Customers connect a motor's supply and its speed signal in a cast aluminium box on its side. The box needs an insulating base for four M4 terminals: two for the armature (163 V, 10.2 A) and two for the signal (60 V).

Origin midway between two M3 tapped holes in the box floor, 19 mm apart along x:

- Room: x from -15.8 to 20, y from -22 to 26, and 18 mm of height under the lid. The flat floor ends at x = 12.9.
- A 0.5 mm insulating film already lies on the floor.
- Terminals are hexagon-head screws, 7 mm across flats, head 2.8 mm high, put in from below. They must not turn when the customer tightens a nut.
- Washers are 9 mm, cable lugs 8 mm across.
- Loose strands must not join the two poles of a pair.
- The M3 screws are earthed; their heads are 5.6 mm across and 2.4 high.
- Yearly number: 2,500.

I mould the board in bakelite, which insulates and does not creep under tightened nuts. It measures 30 × 42 × 5 mm with 2° of draft, and overhangs the flat floor by about 2 mm.

The studs stand at x = ±9 and y = ±13, so the armature pair and the signal pair are 26 mm apart. Hexagon pockets in the underside, 7.4 mm across flats and 3 mm deep, hold the heads against turning and keep them 0.2 mm off the film. Above them 2 mm of board remains.

Between the poles of each pair runs a barrier 2.5 mm thick and 8.5 mm high. The washers stay 3.25 mm from it, and a strand would have to climb over it or go round its ends, which lie 2 mm beyond the washers. Its top is at 13.5 mm, inside the 18 mm of height.

The M3 heads sit in 7.5 mm recesses, 2.5 mm deep, just below the surface and out of the lugs' way.

The model, in OpenSCAD:

```openscad
// Terminal board. Its underside, z = 0, lies on the film, 0.5 mm above the box floor.

$fn = 96;
eps = 0.01;

DRAFT = 1.0;
CLEAR_3 = 3.4;  // ISO 273, medium
BOARD = [30, 42, 5];
BOARD_SCREWS = [[9.5, 0], [-9.5, 0]];
STUDS = [[9, 13], [-9, 13], [9, -13], [-9, -13]];  // armature A1 and A2, tacho plus and minus
STUD_POCKET = 3;
STUD_POCKET_R = 3.7;  // to a flat

BOARD_FOOT = 2.5;
BARRIER_H = 8.5;

// A block with rounded corners, narrowing upwards by the draft angle.
module drafted_block(x, y, height, r, angle) {
    hull()
        for (i = [-1, 1], j = [-1, 1])
            translate([i * (x / 2 - r), j * (y / 2 - r), 0])
                cylinder(h = height, r1 = r, r2 = r - height * tan(angle));
}

// A hexagonal pocket, open at z = 0 and narrowing upwards; r is to a flat.
module hex_pocket(r, height, angle) {
    translate([0, 0, -eps])
        cylinder(h = height + eps,
                 r1 = (r + eps * tan(angle)) / cos(30),
                 r2 = (r - height * tan(angle)) / cos(30),
                 $fn = 6);
}

// A round recess, open at z = 0 and narrowing downwards.
module round_recess(d, depth, angle) {
    translate([0, 0, -depth])
        cylinder(h = depth + eps,
                 r1 = d / 2 - depth * tan(angle),
                 r2 = d / 2 + eps * tan(angle));
}

module through_hole(d) {
    translate([0, 0, -eps])
        cylinder(h = BOARD[2] + 2 * eps, d = d);
}

difference() {
    union() {
        drafted_block(BOARD[0], BOARD[1], BOARD[2], 3, 2 * DRAFT);
        // barrier
        translate([0, 0, BOARD[2]])
            drafted_block(2.5, BOARD[1] - 3, BARRIER_H, 1, 2 * DRAFT);
    }

    for (p = STUDS)
        translate(p) {
            hex_pocket(STUD_POCKET_R, STUD_POCKET, DRAFT);
            through_hole(4.3);
        }

    for (p = BOARD_SCREWS)
        translate(p) {
            translate([0, 0, BOARD[2]])
                round_recess(7.5, BOARD[2] - BOARD_FOOT, 2 * DRAFT);
            through_hole(CLEAR_3);
        }
}
```
